- Hand lever that opens a trailer coupler by pulling up a draw bolt, at least 20 mm, against a light spring.
- Datum: the 6 mm rivet through the bolt's eye. When shut, x runs forward, tipped 5° down from square to the bolt.
- Bolt: 10 mm shank, eye 13 mm wide. It comes up through a flat on the coupler, square to it and 9 mm below the rivet when shut. The flat is 22 mm wide and ends 22 mm behind the bolt's axis, where the coupler's roof rises at 57° to it.
- A trigger hinges on a second 6 mm rivet at x = 35.5, 1.5 mm below the first. Its spring pushes up against this part 13.5 mm above that rivet. It swings forward to unhook; the pin or padlock blocks it, passing just ahead of its front edge at x = 44.3.
- Both rivets pass through sleeves 14 mm long.
- One gloved hand, under 150 N. It must stay open by itself, and take a 1/4 in pin or padlock when shut.
- Outdoors, road salt; 2,000 a year.

Two cheeks joined by a web give a cam on each side of the bolt and a roof for the trigger's spring. I laser-cut 3 mm S235 and press it into a channel, 14 mm wide inside to suit the sleeves. A 14 mm punch in a channel die makes both bends at once, as the cheeks are 20 to 42 mm deep inside and would strike a press brake's punch. The handle is then zinc-plated against the salt.

The cheeks' rear edges do the lifting. A lobe of 7 mm radius rolls on the flat first, then a heel of 4 mm radius, centred 26.9 mm from the rivet, takes over. The lift is 26.9 + 4 − 9 = 21.9 mm.

The web meets the draw bolt after 111° of swing. That is about 6° beyond the point where the heel stands square under the rivet, so the spring holds the handle open. The front end of the cheeks carries a 7 mm hole for the pin or padlock. Hand force still has to be measured with the real spring.

CAD program (FreeCAD, mm):

```python
"""Handle."""

from math import acos, cos, degrees, radians, sin
import FreeCAD as App
import Part
from FreeCAD import Vector

LATCH_LEAN = 42
HUMP = 109
HANDLE, HANDLE_W, HANDLE_LEAN, HANDLE_PIVOT, HANDLE_TOP, HANDLE_RIVET = 3, 20, 37, 118, 15, 6
WEB_REAR, WEB_FRONT, HEEL, HEEL_R = -24, 50, Vector(-26.5, 0, 4.5), 4
CAM_X, CAM_R = -18.5, 7  # this lobe lifts first, so that the heel clears the coupler's roof and lands on its flat, square to the draw bolt
TRIGGER_PIVOT = Vector(35.5, 0, -1.5)
PADLOCK = Vector(48, 0, -21.5)
PADLOCK_D = 7


def turned(x, z, angle):
    """The vector (x, z), turned about the origin by an angle in degrees."""
    a = radians(angle)
    return Vector(x * cos(a) - z * sin(a), 0, x * sin(a) + z * cos(a))


def channel(width, top, radius):
    """A long bar with its two upper edges rounded."""
    bar = Part.makeBox(120, width, top + 40, Vector(-60, -width / 2, -40))
    upper = [e for e in bar.Edges if e.BoundBox.ZMin > top - 0.1 and e.BoundBox.XLength > 1]
    return bar.makeFillet(radius, upper)


def pin(centre, radius):
    """A round bar across the handle."""
    return Part.makeCylinder(radius, 2 * HANDLE_W, centre + Vector(0, HANDLE_W, 0), Vector(0, -1, 0))


flat_top = HANDLE_TOP - 2 * HANDLE
seat, cam, toe = [turned(x, HUMP + 0.1 - HANDLE_PIVOT + up, LATCH_LEAN - HANDLE_LEAN) for x, up in ((CAM_X, 0), (CAM_X, CAM_R), (9, 0))]  # lies on the coupler's flat when shut
span = HEEL - cam
flank = turned(span.x, span.z, degrees(acos((CAM_R - HEEL_R) / span.Length))).normalize()
heel_start = HEEL + Vector(0, 0, HEEL_R)
heel_mid = HEEL + (Vector(0, 0, 1) + flank).normalize() * HEEL_R
heel_end = HEEL + flank * HEEL_R
cam_start = cam + flank * CAM_R
cam_mid = cam + (cam_start - cam + seat - cam).normalize() * CAM_R
lug_start = PADLOCK + turned(0, -9, -42)
lug_end = PADLOCK + turned(9, 0, 14)

outline = Part.Wire([
    Part.makeLine(Vector(WEB_REAR, 0, HANDLE_TOP), Vector(WEB_REAR, 0, heel_start.z)),
    Part.makeLine(Vector(WEB_REAR, 0, heel_start.z), heel_start),
    Part.Arc(heel_start, heel_mid, heel_end).toShape(),
    Part.makeLine(heel_end, cam_start),
    Part.Arc(cam_start, cam_mid, seat).toShape(),
] + Part.makePolygon([
    seat,
    toe,
    Vector(20, 0, -8.5),
    Vector(30, 0, -14),
    lug_start,
    lug_end,
    Vector(WEB_FRONT, 0, flat_top - 2),
    Vector(WEB_FRONT, 0, HANDLE_TOP),
    Vector(WEB_REAR, 0, HANDLE_TOP),
]).Edges)
outline.translate(Vector(0, -HANDLE_W, 0))
profile = Part.Face(outline).extrude(Vector(0, 2 * HANDLE_W, 0))
lug = pin(PADLOCK, 9)
padlock_hole = pin(PADLOCK, PADLOCK_D / 2)
rivet_holes = [pin(p, HANDLE_RIVET / 2 + 0.1) for p in (Vector(0, 0, 0), TRIGGER_PIVOT)]
profile = profile.fuse(lug).cut(padlock_hole)
for hole in rivet_holes:
    profile = profile.cut(hole)

handle = (
    channel(HANDLE_W, HANDLE_TOP, 2 * HANDLE)
    .cut(channel(HANDLE_W - 2 * HANDLE, HANDLE_TOP - HANDLE, HANDLE))
    .common(profile)
    .removeSplitter()
)

result = handle
Part.show(result)
```
